Two cabinets of one machine stand side by side and are drawn together by four M8 bolts between their steel frames. Each bolt needs a distance piece, so that the frames meet solidly and the thin side panels between them carry nothing.

- The frame tubes' facing walls are 34 mm apart. They are 2 mm thick, with 9 mm holes for the bolts.
- Two sheet panels stand in that gap, each with a 16 mm hole on the bolt's axis.
- Each bolt is tightened to 10 kN.
- If one cabinet's feet hang clear of the floor, each joint must also carry 250 N across its axis without slipping.
- The place is dry, indoors and out of sight.
- The yearly need is 120.

Here a plain sleeve takes the bolt's clamping force past two thin panels. Its length, 34 mm, is the gap between the frame tubes, and both ends are faced so that they bear squarely.

The outside is 14 mm, which passes the panels' 16 mm holes with 1 mm all round. The bore is 9 mm, clear of the M8 bolt. That leaves π/4 x (14² - 9²) = 90 mm² of metal, and 10 kN presses on it with 111 MPa. Aluminium 6061-T6 yields at about 240 MPa or more, so steel isn't needed. The same pressure is also safe for the mild steel wall that it bears on.

Friction carries the sideways load: even at a coefficient of 0.1, 10 kN holds 1,000 N against the 250 N asked.

The sleeve is faced and drilled from bright 14 mm bar, so its outside needs no cutting. Indoors and hidden, bare aluminium needs no coating.

CAD program (OpenSCAD, mm):

```openscad
// Tie spacer.

$fn = 96;

CABINET_GAP = 2;
INSET = 16;
SPACER_D = 14;
BORE = 9;  // clearance for M8
TIE_L = 2 * INSET + CABINET_GAP;
eps = 0.01;

module disc(d, z0, z1) {
    translate([0, 0, z0])
        cylinder(d = d, h = z1 - z0);
}

difference() {
    disc(SPACER_D, 0, TIE_L);
    disc(BORE, -eps, TIE_L + eps);
}
```
